Twenty-two loose 6.35 mm plastic balls run in a groove inside an anodised aluminium ring. They go in through a radial hole, and this piece closes it.

All depths run inward from the hole's shoulder:
- shoulder 8 mm in diameter, 0.5 mm below the ring's outside, which has a 30 mm radius;
- thread M7 × 0.5, 4 mm deep;
- bottom of the ball groove at 3.5 mm. Nothing may reach past it, however hard the piece is tightened.

The groove is relieved at the hole, so no loaded ball bears here; the job is only to keep the balls in. The balls wear, so a service bench must be able to take the piece out with a common hand key and refit it. Lashing lines and sailcloth pass over the outside. Salt water, rinsed now and then. 800 a year.

The head does the locating. At 7.6 mm across and 0.5 mm thick it seats on the shoulder, so tightening can't drive the end into the balls. Its face is level with the ring at the centre; the ring curves away, leaving the rim about 0.2 mm proud.

Below the head the plug is 3.3 mm long and stops 0.2 mm short of the groove's bottom. A relief, 6.2 mm in diameter and 1.1 mm wide, lets the threading tool run out. That leaves 2.2 mm of thread, 1.9 mm of it full after the 0.3 mm lead chamfer: short, but enough for a piece that only retains.

Stainless 316 stands the salt and gives a small socket firmer walls than aluminium would. Bare in the ring's thread, though, it would set the aluminium corroding and could seize. So the plug is screwed home with low-strength thread lock, fresh at each refit: it seals the thread against salt water, keeps the plug from shaking loose and still yields to the 2 mm key. The socket is 2.05 mm across flats for a 2 mm key, with a countersunk mouth, and runs right through so the broach can push its chips out. The plug is turned from rod, broached, tumbled and blackened.

The part in CadQuery (millimetres):

```python
"""Ball plug."""

import math

import cadquery as cq

PLUG_THREAD = 7
PLUG_HEAD_D = 7.6
PLUG_HEAD_H = 0.5
PLUG_L = 3.3  # stops 0.2 short of the ball groove's bottom and carries no ball load
RELIEF_D, RELIEF_W = 6.2, 1.1
PLUG_LEAD = 0.3
SOCKET_AF = 2.05  # for a 2 mm hexagon key
SOCKET_MOUTH_D = 3.2

plug = (
    cq.Workplane("XY")
    .circle(PLUG_HEAD_D / 2)
    .extrude(PLUG_HEAD_H)
    .faces("<Z")
    .workplane()
    .circle(RELIEF_D / 2)
    .extrude(RELIEF_W)
    .faces("<Z")
    .workplane()
    .circle(PLUG_THREAD / 2)
    .extrude(PLUG_L - RELIEF_W)
    .faces("<Z")
    .edges()
    .chamfer(PLUG_LEAD)
)
plug = plug.faces(">Z").workplane().cskHole(SOCKET_AF - 0.2, SOCKET_MOUTH_D, 90)

socket = (
    cq.Workplane("XY")
    .polygon(6, SOCKET_AF / math.cos(math.pi / 6))
    .extrude(PLUG_L, both=True)
)
plug = plug.cut(socket)

result = plug
```
